- Closes the wet cutting chamber of an ice shaver against its mains motor.
- Datum (mm): housing's front face, z forward along the shaft, which rises 23°; x up.
- Motor: front 104 across to z 8, then 98 to z 15.6; bearing seat 38 across to z 21.6; M4 threads at (x, y) (54, −32) and (−54, 32) behind the 2.4 housing wall.
- Shaft 12, with a slinger 28 across at z 23 to 25.
- Seal to hold: 12 × 22 × 7, fitted from the motor's side.
- Surrounding barrel: bore radius 55.8 at z 0, narrowing 1° a side forward; sealed with an O-ring 105 × 3.
- The barrel's flange leaves 3.8 of depth over the two M4 places, and has a 4 mm drain at z 10.5, straight down.
- The cutter's hub turns from z 38.4 forward.
- It must hold the motor on the housing when the barrel is off.
- Yearly need: 30,000.

Seal, O-ring and motor must share one centre, so this is a die-cast A380 cup with those three seats turned. A register bored to 104.1 mm centres it on the motor.

The cup is 36.5 mm deep, which clears bearing seat and slinger inside and leaves 1.9 mm to the cutter's hub. Its outside follows the barrel's taper with 0.5 mm of play. The O-ring's groove lies close to the front edge, so little water can stand beside the cup; it leaves 2.4 mm for the 3 mm cord, a squeeze of 20%.

The seal's seat is 7.5 mm deep and ends at a 1.5 mm lip, against which the seal is pressed. Any water that passes is thrown off by the slinger and leaves through a 4 mm hole at z 10.5, in line with the barrel's drain.

Two lugs 3.6 mm thick take countersunk M4 screws, whose heads stay below the flange.

The model, in CadQuery:

```python
"""Back plate."""

from math import atan2, degrees, hypot, radians, tan
import cadquery as cq

PIVOT_X = 81
BARREL_R = 57
BARREL_T = 2.6
CORE_DRAFT = 1
CAST_DRAFT = 1.5
WEEP_X, WEEP_D = 10.5, 4  # drains what passes the shaft seal, through back plate and barrel
CUP_H, CUP_T, CUP_PLAY, REGISTER_L = 36.5, 2.5, 0.5, 9
MOTOR_SCREWS, LUG_R, LUG_T = [(54, -32), (-54, 32)], 5.5, 3.6  # hold motor and back plate on the housing when the barrel is off
RING_CORD = 3
RING_X = 33
RING_GAP = 2.4
RING_GROOVE = 4
SEAL_D = 22
SEAL_SEAT_L = 7.5
SEAL_LIP_T = 1.5
MOTOR_D = 104
REGISTER_D = MOTOR_D + 0.1


def slope(angle):
    return tan(radians(angle))


def bore_radius(x):
    return BARREL_R - BARREL_T + (PIVOT_X - x) * slope(CORE_DRAFT)


def lugs(grow=0):
    outline = cq.Workplane("XY")
    for x, y in MOTOR_SCREWS:
        width = 2 * (LUG_R + grow)
        outline = outline.moveTo(0.9 * x, 0.9 * y).slot2D(0.2 * hypot(x, y) + width, width, degrees(atan2(y, x)))
    return outline


def back_plate_casting(stock=0):
    """Stock is left in the motor's register and in the seal's seat."""
    register, seat, floor = REGISTER_D / 2 - stock, SEAL_D / 2 - stock, CUP_H - CUP_T
    lip, boss, lean = CUP_H - SEAL_LIP_T, CUP_H - SEAL_LIP_T - SEAL_SEAT_L, stock * 0.4
    points = [
        (register + lean, 0),
        *[(bore_radius(x) - CUP_PLAY, x) for x in (0, CUP_H)],
        (0, CUP_H),
        (0, lip),
        (seat - lean, lip),
        (seat + lean, boss + 1.2),
        (seat + lean + 0.4, boss),
        (SEAL_D / 2 + 3, boss),
        (SEAL_D / 2 + 3.5, floor),
        (MOTOR_D / 2 - 2.5, floor),
        (MOTOR_D / 2 - 1.2, floor - 1.5),
        (MOTOR_D / 2 - 0.6, REGISTER_L),
        (register - lean, REGISTER_L),
    ]
    section = (
        cq.Sketch()
        .polygon(points + points[:1])
        .vertices(cq.selectors.BoxSelector((0, floor - 0.1, -1), (MOTOR_D / 2, floor + 0.1, 1)))
        .fillet(1.5)
        .reset()
    )
    cup = cq.Workplane("XZ").placeSketch(section).revolve(360, (0, 0, 0), (0, 1, 0))
    return (
        lugs()
        .extrude(LUG_T, taper=CAST_DRAFT)
        .cut(cq.Workplane("XY").circle(REGISTER_D / 2 + 1).extrude(LUG_T))
        .union(cup)
    )


shaft_hole = cq.Workplane("XY").circle(SEAL_D / 2 - 2).extrude(CUP_H)

groove_r = bore_radius(RING_X) - RING_GAP
ring_groove = (
    cq.Workplane("XY", origin=(0, 0, RING_X - RING_GROOVE / 2))
    .circle(groove_r + RING_CORD)
    .circle(groove_r)
    .extrude(RING_GROOVE)
)

weep = cq.Workplane("YZ", origin=(0, 0, WEEP_X)).circle(WEEP_D / 2).extrude(-BARREL_R)

plate = (
    back_plate_casting()
    .cut(shaft_hole)
    .cut(ring_groove)
    .copyWorkplane(cq.Workplane("XY", origin=(0, 0, LUG_T)))
    .pushPoints(MOTOR_SCREWS)
    .cskHole(4.5, 9, 90)
    .cut(weep)
)

result = plate
```
